The crankshaft of a small four-stroke engine drives its camshaft at half speed through this gear. It sits on a 30.04 mm seat against a shoulder, and a bearing begins 13 mm from that shoulder. A 3 mm pin stands 1.5 mm out of the seat, 6 mm from the shoulder; at top dead centre it points away from the camshaft. The mating gear has 44 teeth of module 2 with a 20° pressure angle, is 10 mm wide, starts 1 mm from the shoulder and turns 66 mm from the crankshaft's axis. Camshaft torque peaks at about 3 N·m. The fitter must be able to see that the two gears are in time; for this the mating gear has a dimple in its face away from the shoulder, at the tooth gap that points to the crankshaft at top dead centre. It runs at 3,600 rpm in splashed oil; 50,000 are needed yearly.

Half speed against 44 teeth means 22 teeth, and module 2 then gives the 66 mm centre distance. The gear is sintered steel, since its teeth, slot and mark all form along the pressing. It is hardened, and its bore is ground to 30 mm for a press fit of 0.04 mm.

A width of 12 mm covers the mating gear by 1 mm on each side and stays 1 mm off the bearing.

The timing slot is 3.05 mm wide and 2 mm deep in the bore. It lies under a tooth, where the ring is thickest; elsewhere 4.5 mm remains between bore and tooth root. Opposite it, a 2.5 mm dimple in the end face marks the tooth that meets the camshaft's gear at top dead centre.

The tooth force is 3 N·m / 44 mm = 68 N, which bends a tooth with only about 10 MPa.

The part in FreeCAD (millimetres):

```python
"""Timing pinion."""

from math import acos, cos, degrees, radians, sin, tan

import FreeCAD as App
import Part
from FreeCAD import Vector

MODULE = 2
PINION = 22


def polar(r, angle):
    return Vector(r * cos(radians(angle)), r * sin(radians(angle)), 0)


SEAT_D = 30
INDEX_PIN = (3, 6)
TIMING_PINION = (PINION, 12, SEAT_D, (19, 0))


def index_slot(bore, length, side):
    width = INDEX_PIN[0] + 0.05
    x = side * (round(bore) / 2 - 1)
    slot = Part.makeBox(6, width, length, Vector(x - 3, -width / 2, 0))
    upright = [e for e in slot.Edges if abs(e.tangentAt(e.FirstParameter).z) > 0.9]
    return slot.makeFillet(0.5, upright)


def make_gear(teeth, width, bore, mark):
    """Involute teeth, 20 degrees, with 0.15 of backlash in a pair; a tooth lies on x."""
    pitch = MODULE * teeth / 2
    base, root, tip = pitch * cos(radians(20)), pitch - 1.25 * MODULE, pitch + MODULE
    start, step = max(root + 0.3, base), 360 / teeth
    middle = (start + tip) / 2

    def flank(r, side, k):
        lean = acos(min(base / r, 1))
        half = 90 / teeth + degrees(tan(radians(20)) - radians(20) - tan(lean) + lean - 0.04 / pitch)
        return polar(r, k * step + side * half)

    profile = []
    for k in range(teeth):
        profile += [
            Part.LineSegment(flank(root, -1, k), flank(start, -1, k)).toShape(),
            Part.Arc(flank(start, -1, k), flank(middle, -1, k), flank(tip, -1, k)).toShape(),
            Part.LineSegment(flank(tip, -1, k), flank(tip, 1, k)).toShape(),
            Part.Arc(flank(tip, 1, k), flank(middle, 1, k), flank(start, 1, k)).toShape(),
            Part.LineSegment(flank(start, 1, k), flank(root, 1, k)).toShape(),
            Part.LineSegment(flank(root, 1, k), flank(root, -1, (k + 1) % teeth)).toShape(),
        ]

    gear = Part.Face(Part.Wire(profile)).extrude(Vector(0, 0, width))
    gear = gear.cut(Part.makeCylinder(bore / 2, width))
    # the two timing marks meet at top dead centre
    gear = gear.cut(Part.makeCylinder(2.5 / 2, 0.5, Vector(*mark, width - 0.5)))
    return gear.cut(index_slot(bore, width, -1))


result = make_gear(*TIMING_PINION)
Part.show(result)
```
